Could you draw the cover for a small tapping head? It closes a chamber with a circuit board and keeps fingers and dust out. Datum: the solenoid's axis on the head's top face, y pointing forward.

The top face is 58 mm wide from y 0.5 to 21, narrows to 31 mm at y 33, with 9 mm radii there, and ends at y 47. The chamber is 24 x 28 mm, centred at y 28. A slot 6 mm wide, for the coil's leads, joins it to the solenoid's 22 mm bore; it is open at the top, and for 16 mm above the solenoid. A pillar with an M3 thread stands at its middle; the board lies on the pillar, flush with the top face, with its parts underneath. A carriage plate ends at y 0 and rises 2 mm above the top face. On the axis a cap of 20 mm diameter moves up and down and must stay free.

No load beyond a hand's push. 100 a year.

A flat sheet is enough: 2 mm of 5052-H32, laser cut and anodised black. At that thickness it lies level with the carriage plate beside it.

The outline follows the head's top face, so nothing overhangs and the chamber is covered. A 23 mm hole on the axis leaves 1.5 mm round the moving cap. As the lid starts at y 0.5, that hole is an open notch in its back edge.

The lid alone does not keep dust out: dust falls in round the cap and reaches the board through the lead slot, an opening 6 mm wide and 16 mm high. Before the lid goes on, the slot is therefore filled with neutral-cure silicone (the acetic kind corrodes the board's copper) from the leads up to the top face, flush with the bore so that the cap stays free. A strip of polyethylene film keeps the silicone off the cap, and is pulled out once it has cured. To change the solenoid, the filling is cut out and renewed.

One M3 screw at y 28 goes through lid and board into the pillar and clamps both. The metal lid then lies on the board, so the board's designer is asked for surface-mounted parts, with no solder joints or bare copper on the board's upper side. A single screw would let the lid turn, but its straight back edge lies 0.5 mm from the carriage plate and stops it after about one degree. With that screw out, the board is open for service. The model below holds only the lid.

CAD program (OpenSCAD, mm):

```openscad
// Head lid. Before it goes on, the lead slot under it is filled with neutral-cure silicone.

$fn = 96;

CLEARANCE = 3.4; // M3
NOTCH_D = 23;
HEAD_W = 58;
HEAD_SEAM = 0.5;
HEAD_SIDE = 21;
HEAD_NECK = 33;
HEAD_NOSE = 47;
NOSE_W = 31;
HEAD_R = 1;
NECK_R = 9;
LID_T = 2;
CHAMBER_OUT = 28;
EPS = 0.01;

function symmetric(half) = concat(
    half,
    [for (i = [len(half) - 1 : -1 : 0]) [-half[i][0], half[i][1]]]
);

// Points on an arc from angle a to angle b.
function arc(center, r, a, b) =
    let (steps = ceil($fn * abs(b - a) / 360))
    [for (i = [0 : steps])
        let (t = a + (b - a) * i / steps)
        center + r * [cos(t), sin(t)]];

module drill(point, d, depth) {
    translate([point[0], point[1], -EPS])
        cylinder(d = d, h = depth + 2 * EPS);
}

module head_outline(back) {
    // How far the shoulder leans from the side of the nose.
    turn = atan2((HEAD_W - NOSE_W) / 2, HEAD_NECK - HEAD_SIDE);
    neck = [NOSE_W / 2 + NECK_R, HEAD_NECK + NECK_R * tan(turn / 2)];
    nose = [NOSE_W / 2 - HEAD_R, HEAD_NOSE - HEAD_R];

    polygon(symmetric(concat(
        [[HEAD_W / 2, back], [HEAD_W / 2, HEAD_SIDE]],
        arc(neck, NECK_R, 180 + turn, 180),
        arc(nose, HEAD_R, 0, 90)
    )));
}

module lid() {
    difference() {
        linear_extrude(LID_T) head_outline(HEAD_SEAM);
        drill([0, 0], NOTCH_D, LID_T);
        drill([0, CHAMBER_OUT], CLEARANCE, LID_T);
    }
}

lid();
```
